This bracket joins the motor of a dust extractor's suction unit to its blower. Measure z from the stator's seat along the shaft, toward the blower.

- Stator: 90.6 mm across its round corners, 73 mm across flats; sits at z = 0 and must be centred. Cooling air leaves past the flats. Windings reach z = 16.
- Ball bearing: 22 mm outside, z = 20 to 27, plus 1 mm of washer and seal beyond. It pushes 60 N toward the blower.
- A 12 mm spacer passes through; its flange turns from z = 31.5.
- Two 4.2 mm tapping bolts, 31 mm either side of the axis, reach z = 14.
- Steel blower shell: 142.0 mm bore, rim at z = 20.5, pressed on and staked at six even places.
- Extractor: four 4.2 mm tapping screws on a 114 mm circle, the first 35° from the bolts' line, against a face at z = 5.
- Shell and stator must be insulated from each other, at up to 120 °C.
- 200,000 a year.

The part must insulate and still grip a bearing at 120 °C, so I use BMC. This glass-filled thermoset does not creep like a hot thermoplastic. It is compression moulded with draft, and the well round the windings has 3 mm walls.

Moulding alone won't hold the fits, so three faces carry stock and are turned. The bearing seat is 21.96 mm, 0.04 mm tight, with its floor at z = 28 to take washer and seal. The stator collar is 90.68 mm, and the shell spigot is 142.09 mm, 0.09 mm tight. Six pockets under the shell's rim receive the stakes.

The stator sits on ribs and bolt bosses inside the well, so air can pass between them. Bars stand as finger guards in the air exits at the two flats that have no bolt boss. The bolt holes are drilled 3.6 mm and 18 mm deep, which leaves 4 mm below the bolts' tips for debris. The extractor's four holes are cored 10 mm deep in bosses.

The part in CadQuery (millimetres):

```python
"""Fan-end bracket. With stock: as moulded, before spigot, collar and bearing seat are turned and the bolt holes are drilled."""

import math

import cadquery as cq

DRAFT = 1
SHEET = 0.8  # thickness of the blower shell's wall
STACK = 37
STATOR_R = 45.3
BOLT_X = 31
BOLT_PILOT = 3.6
BEARING_D = 22
BEARING_W = 7
MAIN_SHOULDER = 57
CHAMFER = 0.5
MAIN_BORE = BEARING_D - 0.04
SHIM = 0.5
SEAL_THICK = 0.5
COLLAR_TOP, COLLAR_R, FACE, BEAD, RIM, BRACKET_R = -1.5, 47.7, 5, 18, 20.5, 70.3
SPIGOT_END, LEAD_IN, BRACKET_WALL, WELL_FLOOR = 25, (0.4, 1), 3, 27.5
NOTCHES, NOTCH_W, NOTCH_FROM = 6, 12, 62
MOUNT_R, MOUNT_AT, MOUNT_HOLE = 57, 35, 3.6
MOUNT_DEEP, PILOT_DEEP = 10, 18
MARKS_AT, MARK_D, MARK_DEEP = (22.5, 77.5), 6.5, 0.2  # ejector marks, on the circle of the mounting holes
MAIN_MOUTH, MAIN_SEAT = MAIN_SHOULDER - STACK - CHAMFER, MAIN_SHOULDER + BEARING_W + SHIM + SEAL_THICK - STACK
COLLAR_BORE = 2 * STATOR_R + 0.08
SHELL_R = 71.8
SHELL_TIGHT = 0.09  # shell on spigot, in diameter
STAKE_W = 3
STAKE_LONG = 1.5
NECK_R = SHELL_R - SHEET + SHELL_TIGHT / 2


def outline(corners):
    """A closed outline through corners (x, y) or (x, y, radius)."""
    points = [c[:2] for c in corners]
    sketch = cq.Sketch().polygon(points + points[:1])
    for x, y, radius in (c for c in corners if len(c) == 3):
        sketch = sketch.reset().vertices(cq.selectors.NearestToPointSelector((x, y, 0))).fillet(radius)
    return sketch.reset()


def turned(corners):
    """An outline (r, z) revolved about Z."""
    return cq.Workplane("XZ").placeSketch(outline(corners)).revolve(360, (0, 0, 0), (0, 1, 0))


def flared_block(length, width, start, height, draft):
    """A block from z = start, growing by the draft on all sides."""
    grow = 2 * abs(height) * math.tan(math.radians(draft))
    return (
        cq.Workplane("XY", origin=(0, 0, start))
        .rect(length, width)
        .workplane(offset=height)
        .rect(length + grow, width + grow)
        .loft(ruled=True)
    )


def flared_slot(length, width, start, height, draft):
    """A slot from z = start, growing by the draft on all sides."""
    grow = 2 * abs(height) * math.tan(math.radians(draft))
    return (
        cq.Workplane("XY", origin=(0, 0, start))
        .slot2D(length, width)
        .workplane(offset=height)
        .slot2D(length + grow, width + grow)
        .loft(ruled=True)
    )


def around(body, radius, count, start=0):
    """Copies of a body on a circle about Z."""
    shape = body.val()
    return cq.Workplane("XY").polarArray(radius, start, 360, count).eachpoint(lambda loc: shape.moved(loc))


def stake_pockets():
    """Each notch runs on under the shell's rim, which is staked into it."""
    pocket = flared_block(4, 2 * STAKE_W, RIM - 1, STAKE_LONG + 1, -3 * DRAFT)
    return around(pocket, SHELL_R, NOTCHES)


stock = 0

spigot, under, well = NECK_R + stock, WELL_FLOOR + BRACKET_WALL, STATOR_R - 0.4
seat, collar = MAIN_BORE / 2 - stock, COLLAR_BORE / 2 - stock

notches = around(flared_slot(20, NOTCH_W, RIM, -RIM, DRAFT), NOTCH_FROM + 10, NOTCHES)
notch_core = turned([(0, FACE + 1), (BRACKET_R - 1.9, FACE + 1, 6), (BRACKET_R - 1.6, RIM), (0, RIM)])
notches = cq.Workplane("XY").newObject([notch.cut(notch_core.val()) for notch in notches.vals()])

bracket = (
    turned([(7, MAIN_SEAT), (seat - stock / 2, MAIN_SEAT), (seat, MAIN_MOUTH + CHAMFER), (seat + CHAMFER, MAIN_MOUTH), (14.8, MAIN_MOUTH), (15, WELL_FLOOR, 1.5),
            (well - 0.5, WELL_FLOOR, 1.5), (well, 0), (collar, 0), (collar, COLLAR_TOP), (COLLAR_R, COLLAR_TOP), (COLLAR_R + 0.3, FACE),
            (BRACKET_R, FACE, 8), (BRACKET_R + 0.3, BEAD), (SHELL_R, BEAD, 0.8), (SHELL_R + 0.1, RIM), (spigot + stock / 4, RIM),
            (spigot, SPIGOT_END - LEAD_IN[1]), (spigot - LEAD_IN[0], SPIGOT_END), (66.3, SPIGOT_END), (65.9, FACE + BRACKET_WALL + 0.5, 4.5),
            (well + BRACKET_WALL, FACE + BRACKET_WALL + 0.5, 1.5), (well + BRACKET_WALL - 0.5, under, 4), (7, under)])
    .cut(notches)
    .cut(stake_pockets())
)

# bolt bosses and corner ribs, on which the stator sits
bracket = (
    bracket
    .union(around(flared_slot(17, 10, 0, WELL_FLOOR + 0.5, DRAFT * 0.6), BOLT_X + 3.5, 2))
    .union(around(flared_block(8, 4, 0, WELL_FLOOR + 0.5, DRAFT * 0.6), STATOR_R - 3, 2))
    .union(around(flared_block(8, 2.5, 0, WELL_FLOOR + 0.5, DRAFT * 0.6), STATOR_R - 3, 4, 45))
)

# finger guards in the cooling air's way out
guard = flared_block(2.6, 5.6, 1, WELL_FLOOR - 0.5, DRAFT * 0.6).val()
bracket = bracket.union(
    cq.Workplane("XY").rarray(8.5, 2 * (STATOR_R - 2.4), 3, 2).eachpoint(lambda loc: guard.moved(loc))
)

# for the extractor's 4.2 tapping screws
mount = cq.Workplane(obj=cq.Solid.makeCone(4.3, 4, MOUNT_DEEP + 1.5, cq.Vector(0, 0, FACE + 1)))
mount_hole = cq.Workplane(obj=cq.Solid.makeCone(MOUNT_HOLE / 2, MOUNT_HOLE / 2 - 0.1, MOUNT_DEEP, cq.Vector(0, 0, FACE)))
bracket = bracket.union(around(mount, MOUNT_R, 4, MOUNT_AT)).cut(around(mount_hole, MOUNT_R, 4, MOUNT_AT))

for start in MARKS_AT:
    bracket = bracket.cut(
        cq.Workplane("XY", origin=(0, 0, FACE))
        .polarArray(MOUNT_R, start, 360, 4)
        .circle(MARK_D / 2)
        .extrude(MARK_DEEP)
    )

if not stock:
    bracket = bracket.cut(
        cq.Workplane("XY").pushPoints([(BOLT_X, 0), (-BOLT_X, 0)]).circle(BOLT_PILOT / 2).extrude(PILOT_DEEP)
    )

result = bracket
```
